- Seals the cable entry of a servo motor, between the motor's cast cover and a small hood over its plug.
- Datum: the centre of the entry.
- Cover: a flat machined face with a recess of 60 × 24 mm, corners 5, and two M4 threads 36 mm to either side.
- Hood: a flat foot of 82 × 33 mm, open in the middle over 56 × 24.
- The two screws pull the faces to 1.6 mm apart.
- Hosing, dust and traces of gear oil; the hood is taken off whenever a motor is changed.
- 1,500 a year.

Along its long sides the joint is only (33 − 24) / 2 = 4.5 mm wide. An O-ring groove 2.4 mm wide would leave walls of 1 mm, so a flat gasket is the better seal.

It is cut from 2 mm NBR sheet, which stands oil and water. At the 1.6 mm gap it is squeezed by 20 %, enough to follow machined faces, and it springs back when the hood is opened.

The outline follows the hood's foot, 82 × 33 mm, and the window the cover's recess, 60 × 24, so no rubber hangs in the way of the plug. Two 4.5 mm holes let the screws hold the gasket in place, with 3.7 mm of rubber between hole and window. At 1,500 a year a simple steel-rule die cuts outline, window and holes in one stroke.

CAD program (FreeCAD, mm):

```python
"""Main window gasket. It lies flat on z = 0, and y is measured from the motor's mounting face: the centre of the entry is at (0, 199.5)."""

import FreeCAD as App
import Part
from FreeCAD import Vector

CLEAR = {3: 3.4, 4: 4.5, 5: 5.5, 6: 6.6, 8: 9, 10: 11, 12: 13.5, 16: 17.5}
SIDES = (-1, 1)


def oblong(u0, u1, v0, v1, r, thick):
    """A plate on z = 0 with its four corners rounded."""
    box = Part.makeBox(u1 - u0, v1 - v0, thick, Vector(u0, v0, 0))
    return box.makeFillet(r, [e for e in box.Edges if e.BoundBox.ZLength > thick / 2])


# The main motor
frame_end, length = 181, 222
gland = 20
window_x, screw_x = 30, 36
GASKET = 2

window_z = (frame_end + length) / 2 - 2

# In the cover's side (x, z): the recess for the socket's flange.
window = oblong(-window_x, window_x, window_z - gland / 2 - 2, window_z + gland / 2 + 2, 5, GASKET)
window_rim = oblong(-screw_x - 5, screw_x + 5, window_z - gland / 2 - 6.5, window_z + gland / 2 + 6.5, 4, GASKET)
window_screws = [Part.makeCylinder(CLEAR[4] / 2, GASKET, Vector(side * screw_x, window_z, 0)) for side in SIDES]

result = window_rim.cut([window] + window_screws)
Part.show(result)
```
